When power fails, a fitter winds a valve actuator with a hex key through a hole in its cover. This upright shaft takes the key's turns down to the gears. Heights are from the face of the lower bearing boss.

- Lower bearing: a 5.03 mm hole, 10 mm deep, below the face.
- Pinion from 0.3 to 7.3 mm, with a 7 mm bore. A bought tolerance ring, 6 x 7 x 6 mm, grips between it and the shaft and slips at 1 N m.
- Upper bearing: bush of 8 mm bore, from 7.6 to 15.6 mm.
- The cover's plug reaches down to 78.8 mm. The key must find its socket just below.
- Key: 5 mm, ISO 2936.
- Tooth load 120 N, at the pinion.
- The cover hole is open to damp during use.
- 10,000 a year.

With the plug out, damp reaches the socket, so the shaft is stainless steel. I choose 303 because it is turned from bar, drilled and broached, and it cuts freely.

The shaft is 87 mm long and ends at 77.8 mm, 1 mm under the plug. Its diameters step down toward the foot, so ring and pinion slide on from below:

- 8 mm bar size above the upper bearing, left uncut;
- 7.94 mm in the bush;
- 6 mm under the tolerance ring, with a shoulder above that keeps ring and pinion down;
- 4.9 mm in the lower hole, 9.2 mm deep.

The pinion's 120 N thus falls between two bearings. The 6 mm part is the thinnest that carries torque: 16 × 1000 / (π × 6³) = 24 MPa at 1 N m.

The hex socket is 5.08 mm across and 7 mm deep. A 5.2 mm pilot hole goes 2 mm deeper to take the broach's chips, and 1.1 mm of wall is left at the hex's corners.

CAD program (OpenSCAD, mm):

```openscad
// Manual shaft. z = 0 lies 13.8 mm above the face of the lower bearing boss.

$fn = 96;
eps = 0.01;

PINION_Z = [-13.5, -6.5];
MOTOR_R = 3;
MOTOR_FLAT = 2.5;
MANUAL_TOP = 64;
MANUAL_END = -23;
MANUAL_R = 4;
HEX_KEY = 5;
DECK_Z = 3;

HEX_PILOT = 5.2;
HEX_DEEP = 7;
CHIP_ROOM = 2;

MANUAL_LOWER = [
    [MOTOR_FLAT - 0.4, MANUAL_END],
    [MOTOR_FLAT - 0.05, MANUAL_END + 0.4],
    [MOTOR_FLAT - 0.05, PINION_Z[0]],
    [MOTOR_R, PINION_Z[0] + 0.6],
    [MOTOR_R, PINION_Z[1]],
    [MANUAL_R - 0.03, PINION_Z[1]],
    [MANUAL_R - 0.03, DECK_Z + 2],
    [MANUAL_R, DECK_Z + 2.5],
];

pilot_end = MANUAL_TOP - HEX_DEEP - CHIP_ROOM;

// A body of revolution about z, from [r, z] corners.
module turned(points) {
    rotate_extrude() polygon(points);
}

module shaft() {
    turned([
        [0, MANUAL_END],
        each MANUAL_LOWER,
        [MANUAL_R, MANUAL_TOP - 0.3],
        [MANUAL_R - 0.3, MANUAL_TOP],
        [0, MANUAL_TOP],
    ]);
}

module pilot() {
    turned([
        [0, MANUAL_TOP + eps],
        [HEX_PILOT / 2, MANUAL_TOP + eps],
        [HEX_PILOT / 2, pilot_end],
        [0, pilot_end - 0.18 * HEX_PILOT],
    ]);
}

// for an ISO 2936 key
module socket() {
    translate([0, 0, MANUAL_TOP - HEX_DEEP])
        cylinder(h = HEX_DEEP + eps, d = (HEX_KEY + 0.08) / cos(30), $fn = 6);
}

difference() {
    shaft();
    pilot();
    socket();
}
```
